Two push buttons on the side of a toy pistol choose team and mode. Each needs a cap between the finger and a small switch on the board inside.

Datum: the tip of the switch's plunger at rest, z outward. The plunger is 3.5 mm across, moves 0.3 mm and clicks at about 1.6 N. The switch's body lies 5.5 mm below the tip. The pistol's wall runs from z -1.2 to z +0.8 and has a 6.4 mm hole in line with the plunger. The two holes are 12 mm apart.

The cap is dropped into the wall from inside before the board is screwed down over it, and must never come out through the hole. Board and wall may be a few tenths out of line. With two in each pistol, that makes 120,000 a year.

The cap rides on the plunger and needs no fixing of its own: a flange inside the wall keeps it in. The flange is 8 mm across behind a 6.4 mm hole, a hold of 0.8 mm all round, and leaves 4 mm to its neighbour's.

The stem is 5.6 mm across, so it has 0.4 mm of play on every side; board and wall may be that far out before it rubs. The flange also rests 0.4 mm short of the wall, so the wall never presses the switch.

A socket 3.7 mm wide and 2.8 mm deep fits over the plunger, with a flared mouth to find it during assembly. The domed top stands 1.2 mm out of the wall, four times the switch's stroke, so a finger reaches the click before it meets the wall.

It is a round ABS moulding, parted at the flange, where the gate's mark stays hidden.

CAD program (build123d, mm):

```python
"""Button cap. z = 0 is the tip of the plunger that it sits on; its flange keeps it in the shell."""

import math
from build123d import *

SLIP = 0.05
WALL = 2
SIDE = 16
CEILING = SIDE - WALL
TACT_STEM_D = 3.5
TACT_TALL = 9
BOARD_Z = -6.2
BOARD_PLAY = 0.4  # between the shell and what stands on a board
BUTTON_D = 5.6


def turned(*points):
    """A profile of (radius, z) points turned about z. A pair of points in place of one is an arc, by its middle and its end."""
    with BuildPart() as form:
        with BuildSketch(Plane.XZ):
            with BuildLine():
                last = points[0]
                for step in (*points[1:], points[0]):
                    if isinstance(step[0], tuple):
                        ThreePointArc(last, *step)
                    else:
                        Line(last, step)
                    last = step[1] if isinstance(step[0], tuple) else step
            make_face()
        revolve(axis=Axis.Z)
    return form.part


def on_dome(rim, z_rim, z_top):
    """A point on the ball's cap between a rim and its top on the axis."""
    sag = z_top - z_rim
    radius = (rim**2 + sag**2) / (2 * sag)
    return rim / 2, z_top - radius + math.copysign(math.sqrt(radius**2 - rim**2 / 4), sag)


bore, rim, flange = TACT_STEM_D / 2 + 2 * SLIP, BUTTON_D / 2, CEILING + BOARD_Z - TACT_TALL - BOARD_PLAY
foot = flange - 1.2

result = turned((bore + 0.5, foot), (rim + 1.2, foot), (rim + 1.2, flange), (rim + 0.03, flange), (rim - 0.02, 1.4),
              (on_dome(rim - 0.02, 1.4, 2), (0, 2)), (0, 0), (bore, 0), (bore, foot + 0.5))
```
